Two small diaphragm pumps hang side by side under a drone's frame, on rubber buffers that keep their shaking out of it. This part connects pumps and buffers. Datum: the frame's underside, midway between the pumps, x across, y aft, z up.

- The four buffers end at z = -15, at x = ±60, y = ±43, each with an M4 thread from below.
- The pumps' feet lie at z = -41, with upward-facing M4 threads at x = ±28 and ±62, y = ±14. The pumps are up to 56 mm wide in y.
- The flow meter behind the pumps stays on the frame. It lies within x = ±26, reaches forward to y = 32.5 and up to z = -66.
- The pumps weigh 0.35 kg each; hard landings triple that.
- Once the hoses are unplugged, the crew must be able to take both pumps down as one unit from below.
- Leaks and rinsing water. 200 a year.

At three times their weight both pumps bring only 21 N, about 5 N a buffer, so access and cost shape this part more than strength. It is one strip of 2 mm 5052-H32, laser-cut and bent four times into a hat. This alloy takes an inside bend of one thickness.

The floor lies on the pumps' feet and the two brims under the buffers, which sets the levels. The pumps are screwed on from inside the hat on the bench.

The brims reach out to y = ±52 and have their holes at ±43. The pumps end at ±28, so a key passes beside them to the four buffer screws. Between the buffers the aft brim still reaches y = 39, 6.5 mm over the flow meter, so the whole unit is lowered about 40 mm, moved 7 mm forward and then comes down.

The hat is 140 mm wide, enough to carry the outer holes. Between the buffers the brims are cut back, and the floor has a 36 mm hole in its middle. Tumbling takes off the burrs before the bracket is anodised.

CAD program (CadQuery, mm):

```python
"""Pump bracket. Hangs on four rubber buffers; its x runs aft and its y across, and the frame's underside is at z = 331."""

import cadquery as cq

SIDES = (-1, 1)
CLEAR = {3: 3.4, 4: 4.5, 6: 6.6}  # clearance holes
ARM_Z = 358
SHEET = 2
FRAME_GAP = 50
LOWER_TOP = ARM_Z - FRAME_GAP / 2
BELLY = LOWER_TOP - SHEET
BUFFER = 15
PUMP_Z = 256
PUMP_FOOT = 34
PUMP_HOLES = [(x, s * 14) for x in (28, 62) for s in SIDES]
HAT_TOP, HAT_FLOOR = BELLY - BUFFER - SHEET / 2, PUMP_Z + PUMP_FOOT + SHEET / 2
HAT_END, HAT_WALL = 52, 31  # half widths, to the middle of the sheet at the walls
HAT_W, HAT_WINDOW, HAT_NOTCH = 140, 36, (96, 39, 6)
BUFFER_SPOTS = [(a * 60, b * 43) for a in SIDES for b in SIDES]

# Sheet profile: upper skin from left to right, then lower skin back
t = SHEET / 2
upper = [
    (-HAT_END, HAT_TOP + t),
    (-HAT_WALL + t, HAT_TOP + t),
    (-HAT_WALL + t, HAT_FLOOR + t),
    (HAT_WALL - t, HAT_FLOOR + t),
    (HAT_WALL - t, HAT_TOP + t),
    (HAT_END, HAT_TOP + t),
]
lower = [
    (HAT_END, HAT_TOP - t),
    (HAT_WALL + t, HAT_TOP - t),
    (HAT_WALL + t, HAT_FLOOR - t),
    (-HAT_WALL - t, HAT_FLOOR - t),
    (-HAT_WALL - t, HAT_TOP - t),
    (-HAT_END, HAT_TOP - t),
]


def bend_edges(*heights):
    """Picks the edges at the bends that lie at the given heights."""
    return lambda e: abs(e.Center().x) < HAT_WALL + SHEET and any(abs(e.Center().z - z) < 0.1 for z in heights)


# Bent to an inside radius of one thickness
bracket = (
    cq.Workplane("XZ")
    .polyline(upper + lower)
    .close()
    .extrude(HAT_W / 2, both=True)
)
bracket = bracket.edges("|Y").filter(bend_edges(HAT_TOP + t, HAT_FLOOR - t)).fillet(2 * SHEET)
bracket = bracket.edges("|Y").filter(bend_edges(HAT_TOP - t, HAT_FLOOR + t)).fillet(SHEET)

# Buffer holes, pump holes and window
holes = (
    cq.Workplane("XY", origin=(0, 0, HAT_FLOOR - SHEET))
    .pushPoints([(y, x) for x, y in BUFFER_SPOTS] + [(y, s * x) for x, y in PUMP_HOLES for s in SIDES])
    .circle(CLEAR[4] / 2)
    .extrude(HAT_TOP - HAT_FLOOR + 2 * SHEET)
)
window = (
    cq.Workplane("XY", origin=(0, 0, HAT_FLOOR - SHEET))
    .circle(HAT_WINDOW / 2)
    .extrude(2 * SHEET)
)

# Notches in the flanges
notches = (
    cq.Workplane("XY", origin=(0, 0, HAT_TOP))
    .pushPoints([(s * (HAT_NOTCH[1] + HAT_W) / 2, 0) for s in SIDES])
    .box(HAT_W - HAT_NOTCH[1], HAT_NOTCH[0], 2 * SHEET)
    .edges("|Z")
    .fillet(HAT_NOTCH[2])
)

result = bracket.cut(holes).cut(window).cut(notches)
```
